A climbing robot's shoulder is driven by a 10-tooth steel pinion: module 2, 20°, profile shift +0.5. We need the gear that it drives, which also ties the joint together. Heights are from the outer face of the arm's bracket, to which the gear is fixed.

- From 0 to 14.3 mm come a thrust bearing, the other arm's 6 mm plate, a second thrust bearing and a 0.3 mm shim, all with 30 mm bores. The shim is picked from 0.1 to 0.5 mm at assembly, to leave no end play. The plate turns on this part.
- The pinion's teeth are free from 14.8 to 23 mm, with its axis 31.5 mm away. Ratio 2:1.
- A housing leaves a radius of 24.5 mm round the gear.
- The bracket has a hexagonal recess 2 mm deep and 30 mm across corners, six M4 threads on a 21 mm circle, one toward each corner, and a 12 mm hole in the middle.
- Servo leads with small plugs pass through the middle.
- 12 N m at stall, ±135°.
- 2 a year.

The gear and the joint's axle are one piece here: a 20-tooth rim 8 mm thick on a long hollow hub.

Two gears at 2:1 on 31.5 mm centres put the wheel's working radius at 21 mm, so 12 N m gives 571 N at the teeth. With 7.5 mm of shared face that is around 100 MPa at the root, too much for printed plastic but easy for 7075. Hard anodising protects the teeth against the steel pinion and the hub where the plate turns on it. A profile shift of 0.37 fills out the centres and thickens the roots.

The hub is 29.9 mm across and stops 0.2 mm short of the bracket. A hexagonal key enters the recess and takes the torque. It reaches the recess's floor, so the bolts clamp the key there and not the bearings, whose end play the picked shim takes up. Six M4 bolts and the 12 mm lead way fit inside the hub with about 2 mm of wall, or 1.5 mm at the key's flats.

Hub and tip circle are turned in one chucking, and the blank is clocked on them for hobbing, so the teeth run true to the axle.

CAD program (CadQuery, mm):

```python
"""Shoulder wheel. z runs from the gear's free face toward the bracket, whose outer face lies at z = 22.3."""

from math import acos, cos, degrees, pi, radians, sin, tan
import cadquery as cq

PUSH, RUN = 0.2, 0.3  # the hub's gap to the bracket; the key's play across the recess's corners
CLOSE = 0.1  # play of the hub in the 30 mm bores
LEAD_IN, EDGE_BREAK = 0.5, 0.3
CLEARANCE = {2: 2.4, 2.5: 2.9, 2.6: 2.9, 3: 3.4, 4: 4.5}
THRUST_THICK = 4
SHOULDER_THRUST = (30, 47)
SHIM = 0.3
DRIVE_WEB = 6
SHOULDER_MODULE, SHOULDER_TEETH, SHOULDER_SHIFT, SHOULDER_TIP = 2, (10, 20), (0.5, 0.37), 0.88  # shifted out to the centres, for thick roots
SHOULDER_WHEEL_THICK, SHOULDER_BOLT_CIRCLE, SHOULDER_BOLTS, SHOULDER_WAY_D = 8, 10.5, 6, 12
KEY_DEPTH, SHOULDER_KEY_R = 2, (SHOULDER_THRUST[0] - RUN) / 2


def polar(radius, angle):
    return (radius * cos(radians(angle)), radius * sin(radians(angle)))


def half_tooth(radius, module, teeth, shift, play, pressure=20):
    """Half the angle that an involute tooth takes up at a radius; play thins the tooth."""
    pitch, pressure = module * teeth / 2, radians(pressure)
    thick, angle = module * (pi / 2 + 2 * shift * tan(pressure)) - play, acos(min(pitch * cos(pressure) / radius, 1))
    return degrees(thick / (2 * pitch) + tan(pressure) - pressure - tan(angle) + angle)


def gear(module, teeth, shift=0.0, tip=1.0, root=1.25, play=0.1, turn=0.0, pressure=20):
    """Involute outline with its first tooth at the angle turn."""
    pitch = module * teeth / 2
    base, outer, inner = pitch * cos(radians(pressure)), pitch + module * (tip + shift), pitch - module * (root - shift)

    def half(radius):
        return half_tooth(radius, module, teeth, shift, play, pressure)

    start = max(base, inner)
    radii = [start + (outer - start) * (k / 4) ** 1.5 for k in range(5)]
    step = 360 / teeth
    outline = cq.Workplane("XY").moveTo(*polar(inner, turn - half(start)))
    for k in range(teeth):
        middle = turn + step * k
        if inner < start:
            outline = outline.lineTo(*polar(start, middle - half(start)))
        outline = (
            outline.spline([polar(r, middle - half(r)) for r in radii])
            .threePointArc(polar(outer, middle), polar(outer, middle + half(outer)))
            .spline([polar(r, middle + half(r)) for r in reversed(radii)])
        )
        if inner < start:
            outline = outline.lineTo(*polar(inner, middle + half(start)))
        outline = outline.threePointArc(polar(inner, middle + step / 2), polar(inner, middle + step - half(start)))
    return outline.close()


SHOULDER_HUB, SHOULDER_HUB_D = 2 * THRUST_THICK + DRIVE_WEB + SHIM, SHOULDER_THRUST[0] - CLOSE
SHOULDER_WHEEL_D = SHOULDER_MODULE * (SHOULDER_TEETH[1] + 2 * (SHOULDER_TIP + SHOULDER_SHIFT[1]))

top = SHOULDER_WHEEL_THICK + SHOULDER_HUB

teeth = gear(SHOULDER_MODULE, SHOULDER_TEETH[1], SHOULDER_SHIFT[1], SHOULDER_TIP + 0.1).extrude(SHOULDER_WHEEL_THICK)
hub = cq.Workplane("XY").circle(SHOULDER_HUB_D / 2).extrude(top - PUSH)
key = cq.Workplane("XY").polygon(SHOULDER_BOLTS, 2 * SHOULDER_KEY_R).extrude(top + KEY_DEPTH)
way = cq.Workplane("XY").circle(SHOULDER_WAY_D / 2).extrude(top + KEY_DEPTH)
screw_holes = (
    cq.Workplane("XY")
    .polarArray(SHOULDER_BOLT_CIRCLE, 0, 360, SHOULDER_BOLTS)
    .circle(CLEARANCE[4] / 2)
    .extrude(top + KEY_DEPTH)
)

wheel = (
    cq.Workplane("XY")
    .circle(SHOULDER_WHEEL_D / 2)
    .extrude(SHOULDER_WHEEL_THICK)
    .edges("%CIRCLE")
    .chamfer(EDGE_BREAK)
    .intersect(teeth)
    .union(hub)
    .union(key)
    .cut(way)
)
# Lead-in chamfers at both ends of the bore
wheel = wheel.faces("<Z or >Z").edges(cq.selectors.RadiusNthSelector(0)).chamfer(LEAD_IN)

result = wheel.cut(screw_holes)
```
